Join a motor's shaft to its steel rotor cup, squarely and for good. The shaft is 2.99 mm in diameter, ground to h5, and must not slip or tilt. The cup's floor is 1.5 mm thick with a 6 mm hole.

Measured down from the motor's mounting plate, the inside of that floor is at 11.6 mm. A preload spring, 3.8 mm outside diameter, needs a flat seat at 8.8 mm and pushes with 1.9 N. Stationary coils surround the space above the floor and leave a clear bore of 13.4 mm. Below the floor, keep within 1 mm, since air is drawn in there.

The rotor weighs 32 g, hangs from this joint and turns at 8,600 rpm, balanced to G6.3, at up to 80 °C. Plan for 20,000 joints a year.

C260 brass can be turned and riveted cold, so one small turned piece makes both joints. Its body is 8 mm across and 2.8 mm long, from the spring's seat to the cup's floor. The shoulder round the 6 mm neck squares the cup to the shaft and leaves 2.7 mm to the coils.

The bore is reamed to 2.97 H6 in the same chucking as the shoulder, which gives 0.010 to 0.020 mm of press. It runs through body, neck and tail, about 4.7 mm, or 1.6 shaft diameters, to resist tilting. A small lead-in at the top starts the shaft.

The neck's tail stands 0.5 mm through the floor and is spread to a 6.8 mm head, 0.36 mm high. The shaft goes in first, so the bore cannot close up under the riveting. Brass under lasting tension can crack, so the joint's life is to be tested.

The part in FreeCAD (millimetres):

```python
"""Rotor bush, drawn as riveted; it is turned with a plain 6 mm tail, 0.5 mm long.

z = 0 is the spring's seat, 8.8 mm below the mounting plate, and z grows downwards, to the cup's floor.
"""

import FreeCAD as App
import Part
from FreeCAD import Vector

LEAD_IN = 0.2
SHAFT_D = 2.99  # slides in the inner rings of the motor's ball bearings, so that the spring preloads them
BUSH_D, BUSH_L, BUSH_NECK, BUSH_TAIL, BUSH_HEAD, BUSH_BORE = 8, 2.8, 6, 0.5, 6.8, SHAFT_D - 0.02
YOKE_T = 1.5


def turned(*outline):
    """A round piece from the (diameter, z) corners of its section."""
    points = [Vector(d / 2, 0, z) for d, z in outline]
    section = Part.Face(Part.makePolygon(points + points[:1]))
    return section.revolve(Vector(0, 0, 0), Vector(0, 0, 1), 360)


head_d = BUSH_HEAD

neck = BUSH_L + YOKE_T
end = neck + BUSH_TAIL * (BUSH_NECK**2 - BUSH_BORE**2) / (head_d**2 - BUSH_BORE**2)

result = turned(
    (BUSH_BORE, LEAD_IN / 2),
    (BUSH_BORE + LEAD_IN, 0),
    (BUSH_D, 0),
    (BUSH_D, BUSH_L),
    (BUSH_NECK, BUSH_L),
    (BUSH_NECK, neck),
    (head_d, neck),
    (head_d, end),
    (BUSH_BORE, end),
)
Part.show(result)
```
